Outer half of a toy robot's left hand, 100,000 a year. The hand is styled as an open gripper, thumb up; its fingers do not move. A child twists the whole hand at the wrist, and it must stay where it is left.

Datum: wrist axis; x toward the fingertips, y down, z outward from the seam (mm).

- Wrist: an 8.25 bore through a wall from x −1.7 to −0.3. Behind the wall is a friction washer, 12 across with an 8.2 bore and 2 thick, seated at x −5.1. It should be squeezed to about 1.5 and will push with some 30 N.
- Inner half: meets this one at z 0. It has screw sleeves at (13, −12.7) and (17, 13), each with a socket 4.85 across and 0.8 deep. Screws are 2.3 × 8, heads seated 3.3 behind the seam.

Keep within x 40, y ±20 and z 20.

The wrist fixes the rear end. Half of an 8 mm stem runs through the wall, and behind it half of a 13 mm flange lies from x −3.7 to −1.8. The washer presses the flange against the wall, and that friction holds the hand at any angle. The stem is hollow, with walls of 1.3 mm.

The rest is a shell of 1.3 mm ABS, injection moulded and open at the seam: a domed palm 34 mm across, a thumb that reaches x 29 and a finger that reaches x 37. The fingers are 6.5 mm deep on this side. Shallow grooves, 0.35 mm deep, mark the knuckles.

Two 4.6 mm bosses with 1.8 mm pilot holes take the screws from the inner half, so this visible side stays plain. The bosses stand 0.8 mm past the seam and enter the sleeves. They align the halves, and no lip is needed round the edge.

CAD program (build123d, mm):

```python
"""Claw outer left."""

import math
from build123d import *

THIN = 1.3  # small shells and inner walls
DRAFT = 1.0
RIB_DRAFT = 0.6
PILOT, CLEAR = 1.8, 2.6
BOSS = 4.6
WELL = 4.8
SEAT = 1.8  # plastic under a screw's head
SOCKET = 0.8  # how far a boss enters its sleeve
PIVOT_D = 8
WRIST_FLANGE_D, WRIST_FLANGE = 13, (-3.7, -1.8)
PALM_D, PALM_LONG, PALM_R, PALM_CENTRE = 34, 10, 21.5, -10.5
FINGER_HALF = 6.5
THUMB = [(3, 7), (17, 7.5), (19.5, 9), (25, 7), (29, 12), (24.5, 18.5), (20.5, 18.5), (19.5, 17.5), (8, 18), (3, 14)]
FINGER = [(3, -7.5), (3, -14), (9, -18.5), (27, -18.5), (28, -19), (33, -18.5), (37, -12), (33.5, -7.5)]
KNUCKLES = [((19.5, 13), 12, 85), ((23.5, -13), 16, -52)]  # grooves: middle, length, angle
CLAW_SCREWS, CLAW_SEAT = [(13, 12.7), (17, -13)], 3.3


def tan(degrees):
    return math.tan(math.radians(degrees))


def disc(d, at=(0, 0)):
    with BuildSketch() as outline:
        with Locations(at):
            Circle(d / 2)
    return outline.face()


def oblong(wide, high, r=0, at=(0, 0), angle=0):
    with BuildSketch() as outline:
        with Locations(at):
            if r:
                RectangleRounded(wide, high, r, rotation=angle)
            else:
                Rectangle(wide, high, rotation=angle)
    return outline.face()


def polygon(points, r=0, inset=0):
    """Points run anticlockwise."""
    with BuildSketch() as outline:
        Polygon(*points, align=None)
        if inset:
            offset(amount=-inset, kind=Kind.INTERSECTION)
        if r:
            fillet(outline.vertices(), r)
    return outline.face()


def slab(outline, root, tip, edge=0, angle=DRAFT):
    """The outline at z = root, drawn in by the draft up or down to z = tip, where its edge is rounded."""
    way = 1 if tip > root else -1
    body = Solid.extrude(outline.moved(Pos(0, 0, root)), (0, 0, tip - root))
    if angle:
        body = body.draft(body.faces().sort_by(Axis.Z)[1:-1], Plane((0, 0, root), z_dir=(0, 0, way)), angle)
    return body.fillet(edge, body.faces().sort_by(Axis.Z)[-1 if way > 0 else 0].edges()) if edge else body


def rib(outline, tip, root, angle=RIB_DRAFT):
    """The outline at its tip, growing by the draft toward its root."""
    return slab(outline, tip, root, angle=-angle)


def post(at, d, tip, root, angle=RIB_DRAFT):
    return rib(disc(d, at), tip, root, angle)


def bore(at, d, z0, z1):
    return slab(disc(d, at), z0, z1, angle=0)


def turned(points, at=(0, 0), edges=()):
    """A profile of (r, z) revolved about z; edges: (index of a point, its radius)."""
    with BuildPart() as body:
        with BuildSketch(Plane.XZ) as profile:
            Polygon(*points, align=None)
            for k, r in edges:
                fillet(profile.vertices().sort_by_distance(points[k])[0], r)
        revolve(axis=Axis.Z)
    return body.solid().moved(Pos(*at))


def socket(at, mouth, end, d, draft=0, lead=0.3):
    """A hole with a lead-in at its mouth; with draft, it has its size 3 deep."""
    way, r = math.copysign(1, end - mouth), d / 2 + 3 * tan(draft)
    return turned([(0, mouth), (r + lead, mouth), (r, mouth + way * lead), (r - abs(end - mouth) * tan(draft), end), (0, end)], at)


def pilot(at, mouth, end, d=PILOT):
    return socket(at, mouth, end, d, RIB_DRAFT)


def well(at, seat, top):
    """The recess in which a screw's head lies."""
    return post(at, WELL, seat, top)


def sleeve_holes(at, joint, top, seat=SEAT):
    """Through a sleeve that meets its boss at z = joint: the boss's socket, the screw's hole and the well."""
    return [bore(at, BOSS + 0.25, joint - SOCKET, joint), bore(at, CLEAR, joint, joint + seat), well(at, joint + seat, top)]


def fused(*solids):
    return solids[0].fuse(*solids[1:]).solid()


def within(body, solids):
    """The solids, ended where they leave the body above the parting."""
    room = fused(body, slab(oblong(400, 400), 0, -60, angle=0))
    return [part for solid in solids for part in (solid & room).solids()]


def along_x(solid):
    """A solid built about z, laid along x."""
    return solid.moved(Plane.YZ.location)


def upper(solid):
    return solid.split(Plane.XY, Keep.TOP)


def palm_body(inset=0):
    r = PALM_D / 2 - inset
    with BuildPart() as body:
        with BuildSketch(Plane.XZ):
            Polygon((0, inset - 0.2), (r, inset + 0.5), (r, PALM_LONG - 0.7 - inset), (0, PALM_LONG - inset), align=None)
            with Locations((0, PALM_CENTRE)):
                Circle(PALM_R - inset, mode=Mode.INTERSECT)
        revolve(axis=Axis.Z)
    return upper(along_x(body.solid().moved(Rot(0, 0, -90))))


def claw_body(inset=0):
    with BuildPart() as body:
        add(palm_body(inset))
        for finger in (THUMB, FINGER):
            add(slab(polygon(finger, inset=inset), 0, FINGER_HALF - inset, angle=1.5))
    return body.solid()


def wrist_stem():
    """Half of the stem; its flange runs behind the wall at the wrist."""
    r, f, (back, front) = PIVOT_D / 2, WRIST_FLANGE_D / 2, WRIST_FLANGE
    points = [(0, back - 0.85), (r, back - 0.7), (r, back), (f, back + 0.1), (f, front - 0.12), (r, front), (r, 0.6), (0, 0.6)]
    return upper(along_x(turned(points).moved(Rot(0, 0, -90))))


def stem_bore():
    return upper(along_x(bore((0, 0), PIVOT_D - 2 * THIN, WRIST_FLANGE[0] - 2, 3).moved(Rot(0, 0, -90))))


def claw_half(inner):
    with BuildPart() as claw:
        add([claw_body(), wrist_stem()])
        add([claw_body(THIN), stem_bore()], mode=Mode.SUBTRACT)
        add([slab(oblong(long, 0.9, at=at, angle=angle), FINGER_HALF - 0.35, FINGER_HALF + 1, angle=0) for at, long, angle in KNUCKLES], mode=Mode.SUBTRACT)
        if inner:
            add(within(claw_body(THIN / 2), [post(at, 9, 0, FINGER_HALF) for at in CLAW_SCREWS]))
            add([hole for at in CLAW_SCREWS for hole in sleeve_holes(at, SOCKET, PALM_D / 2, CLAW_SEAT - SOCKET)], mode=Mode.SUBTRACT)
        else:
            add([post(at, BOSS, -SOCKET, FINGER_HALF - 0.7) for at in CLAW_SCREWS])
            add([pilot(at, -SOCKET, FINGER_HALF - THIN + 0.1) for at in CLAW_SCREWS], mode=Mode.SUBTRACT)
    return claw.part


result = mirror(claw_half(False), about=Plane.XZ)
```
